On a vertical slide, the moving end of a cable drag chain has to be held out to the left of the slide plate. Design the piece between them; 60 a year.

Datum: the slide's centre line, and the height midway between the two M4 threads that are yours to use. Those threads are 52 mm left, 16 mm apart vertically, in the slide's flat front face. The slide's edge is 70 mm left. The chain's end bracket is 58 mm wide and 26 mm high, centred 101 mm left and 37.5 mm up, with two 4.5 mm holes 30 mm apart horizontally. It lies against your front face, which must be 2 mm ahead of the slide's.

Chain and cables weigh about 1 kg and are stopped at 15 m/s². That makes 25 N vertically, acting 17 mm ahead of your front face. Indoors, dry.

Slide face and chain bracket are parallel and 2 mm apart in depth, so a flat 2 mm plate joins them without a fold. DC01 is laser-cut, tumbled to take off the edges that cables might rub on, and zinc plated.

The outline is a rectangle of 86 × 67.5 mm with 3 mm corners. It reaches from 8 mm beyond the slide's screws to the outer edge of the chain bracket, 130 mm left, so the bracket is backed over its whole width. Vertically it leaves 15 mm beyond the screws' midpoint and the bracket's centre. Four 4.5 mm holes take the M4 screws.

The load acts mostly in the plate's own plane, where it is very stiff: 25 N × 49 mm puts 77 N on each slide screw. The 17 mm offset twists it with 425 Nmm, or 3 × 425 / (67.5 × 2²) = 5 MPa in shear.

The model, in CadQuery:

```python
"""Z chain arm. Drawn with y up and its front face on z = 0; x is from the slide's centre line, but y is from the floor, so the brief's datum is at y = 1367.5."""

import cadquery as cq

CLEAR = {4: 4.5}  # ISO 273 medium
Z_MID = 1363.5
CHAIN = dict(wide=58, link=30, holes=[-15, 15])
TRAY = dict(t=2)
Z_CHAIN = dict(moving=4, x=-101, bend=1300)
Z_ARM_HOLES = [(-52, Z_MID + 4 - 8), (-52, Z_MID + 4 + 8)]
Z_CHAIN_SHOE = Z_CHAIN["bend"] + (Z_CHAIN["moving"] - 0.5) * CHAIN["link"]


def chain_plate(holes, height):
    """Reaches from its two screws out to the Z chain."""
    x, z = holes[0][0], (holes[0][1] + holes[1][1]) / 2
    left, low, high = Z_CHAIN["x"] - CHAIN["wide"] / 2, min(z, height) - 15, max(z, height) + 15
    return (
        cq.Workplane("XY", origin=(left, low, -TRAY["t"]))
        .box(x + 8 - left, high - low, TRAY["t"], centered=False)
        .edges("|Z")
        .fillet(3)
        .faces(">Z")
        .workplane(origin=(0, 0, 0))
        .pushPoints(holes + [(Z_CHAIN["x"] + u, height) for u in CHAIN["holes"]])
        .hole(CLEAR[4])
    )


result = chain_plate(Z_ARM_HOLES, Z_CHAIN_SHOE)
```
